An electric actuator slides the pattern sleeve of a fire nozzle along its barrel. This small piece links the actuator's rod to the sleeve, and also limits the sleeve's travel.

Heights are from the seat on the sleeve, outward positive.
- The seat is a flat 20 mm across. An M10 thread runs through the sleeve to its bore at −18.5 mm.
- The barrel's surface lies at −18.7 mm. It has a groove all round, 33 mm wide along the jet, with its floor at −21.5 mm.
- The sleeve must be stopped after 27 mm of travel by the walls of that groove.
- The rod's eye has a 10 mm hole and lies from 11 to 21 mm. It must turn a little and come off for service.
- The rod pushes and pulls along the jet with 500 N, 750 N at most.
- Water and grit reach everything.
- 300 pieces a year.

One turned piece does both jobs: its outer end is the rod's pin and its inner end the stop. I use hexagon bar in stainless 303.

The hexagon is 17 mm across flats, the largest common size whose corners stay on the 20 mm seat. It is 10.5 mm tall and brings the 9.9 mm pin up to the rod's eye. At 750 N the eye tips the post with 750 N × 16 mm = 12 N m. The broad shoulder takes that as 1.4 kN of pull in the 7.8 mm undercut, or 30 MPa.

A groove at 21.5 mm takes a size 8 E-clip just beyond the eye, so the rod comes off without unscrewing the post.

The M10 thread ends 1 mm short of the sleeve's bore. From there a 6 mm tip reaches 2.3 mm into the barrel's groove and clears its floor by 0.5 mm. In a 33 mm groove it leaves the 27 mm of travel.

The post is loaded most at the stop, where the groove's wall pushes back on the tip 20 mm below the seat. If the rod still drives with 750 N, it tips the post with 750 N × 36 mm = 27 N m. The shoulder takes the rod's 12 N m of that as before. The tip's 15 N m goes into the 14.5 mm of thread, which presses on the aluminium sleeve with at most 6 × 15 N m / (14.5 mm)² / 10 mm = 43 MPa, little for that metal. The undercut is 3 mm long and carries the rod's push down to the thread, so it also bends with 750 N × 3 mm = 2.3 N m, or 48 MPa, which makes 78 MPa with the pull. The tip stands 3.5 mm out of the thread and bends with at most 750 N × 3.5 mm = 2.6 N m, or 124 MPa. Soft 303 yields at about 200 MPa, so both hold.

CAD program (build123d, mm):

```python
"""Actuator post."""

from build123d import *

GLAND_W = 4
GLAND_DEPTH = 2.5
BARREL_D = 87
POST_SEAT = 62
POST_TIP = 6
TRACK_D = 81
ACTUATOR_X = 78


def profile(*corners):
    """Half section of a round piece. A corner is (diameter, z), with a chamfer or, if negative, a radius as a third figure."""
    with BuildSketch(Plane.XZ) as half:
        Polygon(*[(d / 2, z) for d, z, *_ in corners], align=None)
        for d, z, size in (c for c in corners if len(c) == 3):
            corner = half.vertices().sort_by_distance((d / 2, z, 0))[0]
            chamfer(corner, size) if size > 0 else fillet(corner, -size)
    return half.sketch


def gland(d, z, bore=None, width=GLAND_W, depth=GLAND_DEPTH):
    """The corners of a groove that starts at z on a diameter d. The diameter of its floor is bore less twice the depth."""
    root = (bore or round(d)) - 2 * depth
    return (d, z), (root, z), (root, z + width), (d, z + width)


POST_AF, POST_COLLAR, POST_PIN, POST_GROOVE, POST_END = 17, ACTUATOR_X - 5.5 - POST_SEAT, 9.9, ACTUATOR_X + 5.5 - POST_SEAT, ACTUATOR_X + 9 - POST_SEAT  # the collar is the hexagon, and ends 0.5 short of the rod's eye


def post_blank():
    tip, thread = TRACK_D / 2 + 0.5 - POST_SEAT, BARREL_D / 2 + 1 - POST_SEAT
    return profile((0, tip), (POST_TIP, tip, 0.4), (POST_TIP, thread), (10, thread, 0.9), (10, -3), (7.8, -3), (7.8, 0), (20, 0), (20, POST_COLLAR), (POST_PIN, POST_COLLAR),
                   *gland(POST_PIN, POST_GROOVE, 8, 1.1, 0), (POST_PIN, POST_END, 0.5), (0, POST_END))


with BuildPart() as post:
    revolve(post_blank(), Axis.Z)
    with BuildSketch():
        RegularPolygon(POST_AF / 2, 6, major_radius=False)
    extrude(amount=40, both=True, mode=Mode.INTERSECT)

result = post.part
```
